On top of a servo motor, this box turns the power wires from a hole in the body into a socket that lies parallel to the motor's top face, pointing in any of four directions, sealed to IP65. With the middle of its foot as datum, the motor has a 16 mm wire hole there and four M4 threads on a 22 mm square, under a flat gasket of 38 mm bore; the socket has a 10 mm long M36 x 1.5 thread and a 54 mm rim, with its axis 41 mm up. A cap with a 76 x 49 mm flange closes the box on a 45° face that crosses the foot's centre line 34 mm up, with two M3 screws 43 mm apart and a 1.5 mm O-ring. An M4 earth screw must be reachable inside, 89 mm of height is free, and 1,500 are made a year.

The sloping face lets one opening serve both jobs: a driver reaches the foot screws from above, and fingers reach the wires behind the socket. I cast the box in A356 in a gravity die, with a slide for the socket's bore and 1 to 1.5° of draft.

It is 68 mm high, and the socket's rim clears the motor by 14 mm. The wiring room is 38 x 30 mm at an 8 mm floor. A 20 mm hole there passes the wires. The four screws and the tapped earth hole lie inside the gasket's ring, so none needs a seal of its own. Their square pattern gives the four directions.

The nose is square above the socket's axis and round below it. The gasket and the cap's O-ring lie in milled grooves, so the joints close metal on metal and carry the earth.

CAD program (CadQuery, mm):

```python
"""Angle housing."""

import math
import cadquery as cq

CLEARANCE = {2.5: 2.9, 3: 3.4, 4: 4.5, 5: 5.5, 8: 9}  # ISO 273, medium
THIN_GROOVE_W = 2.1
THIN_GROOVE_DEPTH = 1.15
GASKET_GROOVE_W = 3.4
GASKET_GROOVE_DEPTH = 1.2
SMALL_SCREW = 3
ANGLE_W = 51
ANGLE_H = 68
ANGLE_DRAFT = 1
ANGLE_R = 3
ANGLE_FRONT, ANGLE_SPLIT, BARREL_UP = -47.5, 34, 41  # the cap's face lies at x + z = ANGLE_SPLIT
ANGLE_FLOOR, ANGLE_ROOM_L, ANGLE_ROOM_W, ANGLE_ROOM_R, ANGLE_ROOM_DRAFT = 8, 38, 30, 4, 1.5
LEAD_HOLE = 20
FOOT_PATTERN = 22
FOOT_SCREW = 4
FOOT_GASKET_D = 38
EARTH_AT = 14
BARREL_THREAD = 36
BARREL_PITCH = 1.5
BARREL_TAP_L = 12.5
BARREL_BORE_L = 15.5
BARREL_PASSAGE = 30
CAP_AT = 43
CAP_SCREW_SPAN = 43
CAP_THREAD = 10
CAP_RING = (72, 36, 6)


def corners(a, b):
    return [(a, b), (-a, b), (-a, -b), (a, -b)]


def tan(angle):
    return math.tan(math.radians(angle))


def rounded_rect(length, width, r):
    return cq.Sketch().rect(length, width).vertices().fillet(r)


def ring_groove(bore, width, depth):
    """A seal's groove in the face z = 0."""
    return cq.Workplane("XY").circle(bore / 2 + width).circle(bore / 2).extrude(-depth)


FOOT_SCREWS = corners(FOOT_PATTERN / 2, FOOT_PATTERN / 2)
CAP_SCREWS = [(0, CAP_SCREW_SPAN / 2), (0, -CAP_SCREW_SPAN / 2)]
BARREL_PLANE = cq.Plane((ANGLE_FRONT, 0, BARREL_UP), (0, -1, 0), (-1, 0, 0))
CAP_PLANE = cq.Plane(
    cq.Vector(ANGLE_SPLIT - ANGLE_H, 0, ANGLE_H) + cq.Vector(1, 0, -1).normalized() * CAP_AT,
    (1, 0, -1),
    (1, 0, 1),
)


def angle_half_width(z):
    return ANGLE_W / 2 - (ANGLE_H - z) * tan(ANGLE_DRAFT)


def angle_room(top):
    """The wiring room, from its floor up to the level top."""
    return (
        cq.Workplane("XY", origin=(0, 0, ANGLE_FLOOR))
        .placeSketch(rounded_rect(ANGLE_ROOM_L, ANGLE_ROOM_W, ANGLE_ROOM_R))
        .extrude(top - ANGLE_FLOOR, taper=-ANGLE_ROOM_DRAFT)
    )


def angle_block(stock=0):
    """The angle housing's outside, with stock on its foot, its nose and the cap's face."""
    foot, nose, chin = angle_half_width(-stock), angle_half_width(BARREL_UP), ANGLE_FRONT - stock
    block = (
        cq.Workplane("XY", origin=(0, 0, -stock))
        .placeSketch(rounded_rect(2 * foot, 2 * foot, ANGLE_R))
        .extrude(ANGLE_H + stock, taper=-ANGLE_DRAFT)
    )
    # the nose: square above the socket's axis, round below it
    section = (
        cq.Workplane("YZ", origin=(chin, 0, 0))
        .moveTo(nose, BARREL_UP)
        .lineTo(ANGLE_W / 2, ANGLE_H)
        .lineTo(-ANGLE_W / 2, ANGLE_H)
        .lineTo(-nose, BARREL_UP)
        .tangentArcPoint((nose, BARREL_UP), relative=False)
        .close()
    )
    above_cap = (
        cq.Workplane(CAP_PLANE)
        .workplane(offset=stock)
        .rect(4 * ANGLE_H, 4 * ANGLE_H)
        .extrude(2 * ANGLE_H)
    )
    return block.union(section.extrude(-chin - foot + 2 * ANGLE_R)).cut(above_cap)


def angle_passage(stock=0):
    """The cored way from the nose into the wiring room."""
    depth = -ANGLE_FRONT - ANGLE_ROOM_L / 3
    return (
        cq.Workplane(BARREL_PLANE)
        .workplane(offset=-depth)
        .circle(BARREL_PASSAGE / 2 - depth * tan(ANGLE_ROOM_DRAFT))
        .extrude(depth + stock, taper=-ANGLE_ROOM_DRAFT)
    )


length, width, r = CAP_RING
ring, island = [
    cq.Workplane(CAP_PLANE)
    .placeSketch(rounded_rect(length + more, width + more, r + more / 2))
    .extrude(-THIN_GROOVE_DEPTH)
    for more in (THIN_GROOVE_W, -THIN_GROOVE_W)
]

housing = (
    angle_block()
    .cut(angle_room(ANGLE_H))
    .cut(angle_passage())
    .copyWorkplane(cq.Workplane(BARREL_PLANE))
    .cboreHole(BARREL_THREAD - BARREL_PITCH, BARREL_THREAD, BARREL_TAP_L, BARREL_BORE_L)
    .copyWorkplane(cq.Workplane("XY", origin=(0, 0, ANGLE_FLOOR)))
    .pushPoints([(0, 0)])
    .hole(LEAD_HOLE, ANGLE_FLOOR)
    .pushPoints(FOOT_SCREWS)
    .hole(CLEARANCE[FOOT_SCREW], ANGLE_FLOOR)
    .pushPoints([(EARTH_AT, 0)])
    .hole(FOOT_SCREW, ANGLE_FLOOR)
    .copyWorkplane(cq.Workplane(CAP_PLANE))
    .pushPoints(CAP_SCREWS)
    .hole(SMALL_SCREW, CAP_THREAD)
    .cut(
        ring_groove(FOOT_GASKET_D, GASKET_GROOVE_W, GASKET_GROOVE_DEPTH)
        .translate((0, 0, GASKET_GROOVE_DEPTH))
    )
    .cut(ring.cut(island))
)

result = housing
```
